A small potentiometer, 8 mm across, must stay pressed up into its pocket under a servo's output shaft through years of vibration. Taking the midpoint between two M1.2 screws at y ±3.4 mm as datum, the potentiometer's axis is at x = 3.75, with its underside 0.8 mm above the case face that the screws enter from below and a rubber pad, 3 mm across and 1 mm thick, squeezed in between; three solder pins, 0.7 mm along x and 0.3 mm along y, hang down at y = 2.9, spaced 1.6 mm about that axis, and must stay free. A motor 12 mm across stands at x = −7, the pad pushes back with 4 to 13 N, and 5,000 pieces are needed each year.

The push is needed at one point, 3.75 mm to the side of the screws, so the part is a flat T: a bar 9 mm long across both screws, and a tongue 3 mm wide with a round end under the pad.

At 13 N the tongue bends most where it leaves the bar, 2.65 mm from the load. With a 0.5 mm sheet that is 34 N mm on 0.125 mm³, about 275 MPa. The bar, twisted by half of 13 × 3.75 = 49 N mm on each side, is stressed about as much; both suit 301 spring strip. The tongue hardly bends, so the rubber does the springing. Radii of 0.5 mm ease its roots.

The solder pins clear the tongue by 1.25 mm and the bar by 0.7 mm. Towards the motor the bar is hollowed to a radius of 6.25 mm, 0.25 mm clear of the can.

A flat outline with two 1.3 mm holes needs no die: it is laser cut, then tumbled to take off the burr.

The model, in CadQuery:

```python
"""Retainer. Its origin lies between the screws, in the underside, where their heads bear; the upper face, at z = 0.5, lies against the case. The tongue reaches the middle of the potentiometer."""

import cadquery as cq

SCREW_CLEAR = 1.3
FIRST_CENTRES = 4.45
LAST_CENTRES = 6.3
MOTOR_X = -5
CENTRE_X = MOTOR_X + FIRST_CENTRES
OUTPUT_X = CENTRE_X + LAST_CENTRES
MOTOR_D = 12
PAD_D = 3
RETAINER_X, RETAINER_Y, RETAINER_T, RETAINER_R, TONGUE_ROOT_R = 2, 3.4, 0.5, 1.1, 0.5
SCALLOP_R = MOTOR_D / 2 + 0.25  # clear of the motor

tongue = (
    cq.Workplane("XY")
    .moveTo(0, -PAD_D / 2)
    .lineTo(OUTPUT_X - RETAINER_X, -PAD_D / 2)
    .threePointArc(
        (OUTPUT_X - RETAINER_X + PAD_D / 2, 0),
        (OUTPUT_X - RETAINER_X, PAD_D / 2),
    )
    .lineTo(0, PAD_D / 2)
    .close()
    .extrude(RETAINER_T)
)
scallop = (
    cq.Workplane("XY")
    .moveTo(MOTOR_X - RETAINER_X, 0)
    .circle(SCALLOP_R)
    .extrude(RETAINER_T)
)
screw_holes = (
    cq.Workplane("XY")
    .pushPoints([(0, -RETAINER_Y), (0, RETAINER_Y)])
    .circle(SCREW_CLEAR / 2)
    .extrude(RETAINER_T)
)

plate = (
    cq.Workplane("XY")
    .slot2D(2 * RETAINER_Y + 2 * RETAINER_R, 2 * RETAINER_R, 90)
    .extrude(RETAINER_T)
    .union(tongue)
    .cut(scallop)
    .cut(screw_holes)
    .edges("|Z")
    .edges(
        cq.selectors.BoxSelector(
            (RETAINER_R - 0.1, -PAD_D / 2 - 0.1, 0),
            (RETAINER_R + 0.1, PAD_D / 2 + 0.1, RETAINER_T),
        )
    )
    .fillet(TONGUE_ROOT_R)
)

result = plate
```
